Across the entry of a thicknesser hangs a row of pawls that bite into the wood if the cutter throws it back. They need a shaft to swing on, and the same shaft has to set the machine's two side plates in line with each other.

- Side plates: 2 mm thick, inner faces 290 mm apart, each with an 8 mm reamed hole. A cross bar 187 mm away has its spigots in a second pair of holes, and keeps the plates from turning about this shaft.
- Pawls: 22, each 3 mm thick with a 16.3 mm bore, at 11.1 mm pitch, centred between the plates. They swing freely and must not wander sideways. Between them, 21 loose plastic spacers, each 8 mm long, ride on the same shaft.
- Farther than 122.5 mm from the middle, the sides of a table pass 6.2 mm above the shaft's axis.
- Thrown wood: 650 N, possibly all on one pawl.
- Dust and resin; no lubrication.

Bright 16 mm bar fits the pawls as drawn, so only the ends and two grooves are turned. Free-cutting 11SMnPb30 suits that, and zinc keeps resin and damp from rusting the pawls fast.

Beyond 122.1 mm from the middle the shaft drops to 10 mm, because a 16 mm one would foul the table's sides. This neck is the weakest place. With all 650 N on the outermost pawl, the near end carries 586 N, and 23 mm in from the plate that gives 137 MPa. A pawl in the middle bends the full section with 117 MPa. Both are under half of what the steel stands.

The 7.95 mm spigots enter the reamed holes and line up the plates. Their shoulders stand 289.8 mm apart, which leaves 0.2 mm so that the shaft never holds the plates open.

Two grooves take clips at the ends of the row, 236.3 mm apart, with 0.2 mm to spare over the pawls' pitch. The spacers keep that pitch: with the pawls they fill 234 mm, so the whole row has 2.3 mm of play. It can all gather at one joint, but no pawl can wander farther than that.

CAD program (OpenSCAD, mm):

```openscad
// Pawl shaft, along z from the end of one spigot; the middle between the plates is at z = 147.9.

$fn = 96;
eps = 0.01;

PAWLS = 22;
PAWL_PITCH = 11.1;
PAWL_T = 3;
PAWL_STEPS = [[7.95, 3], [10, 22.8], [16, 244.2], [10, 22.8], [7.95, 3]];
PAWL_CLIP = [12, 23, 1.3];
PAWL_ROW = (PAWLS - 1) * PAWL_PITCH + PAWL_T + 0.2;  // between the clips

// The length of the first n steps.
function length_of(steps, n) = n == 0 ? 0 : length_of(steps, n - 1) + steps[n - 1][1];

// The [radius, z] corners of a shaft, from its [diameter, length] steps; both ends are chamfered.
function stepped(steps, edge = 0.5) =
    let (
        points = [
            for (i = [0 : len(steps) - 1], end = [0, 1])
                [steps[i][0] / 2, length_of(steps, i + end)]
        ],
        n = len(points),
        first = points[0][0],
        last = points[n - 1][0],
        z = points[n - 1][1]
    )
    [
        [first - edge, 0],
        [first, edge],
        for (i = [1 : n - 2]) points[i],
        [last, z - edge],
        [last - edge, z]
    ];

module revolved(points) {
    rotate_extrude()
        polygon([[0, points[0][1]], each points, [0, points[len(points) - 1][1]]]);
}

module ring(outside, bore, height) {
    difference() {
        cylinder(d = outside, h = height);
        translate([0, 0, -eps])
            cylinder(d = bore, h = height + 2 * eps);
    }
}

PAWL_LENGTH = length_of(PAWL_STEPS, len(PAWL_STEPS));
PAWL_GROOVES = [
    (PAWL_LENGTH + PAWL_ROW) / 2,
    (PAWL_LENGTH - PAWL_ROW) / 2 - PAWL_CLIP[2] - 0.05
];

difference() {
    revolved(stepped(PAWL_STEPS));
    for (z = PAWL_GROOVES)
        translate([0, 0, z])
            ring(20, PAWL_CLIP[0], PAWL_CLIP[2] + 0.05);
}
```
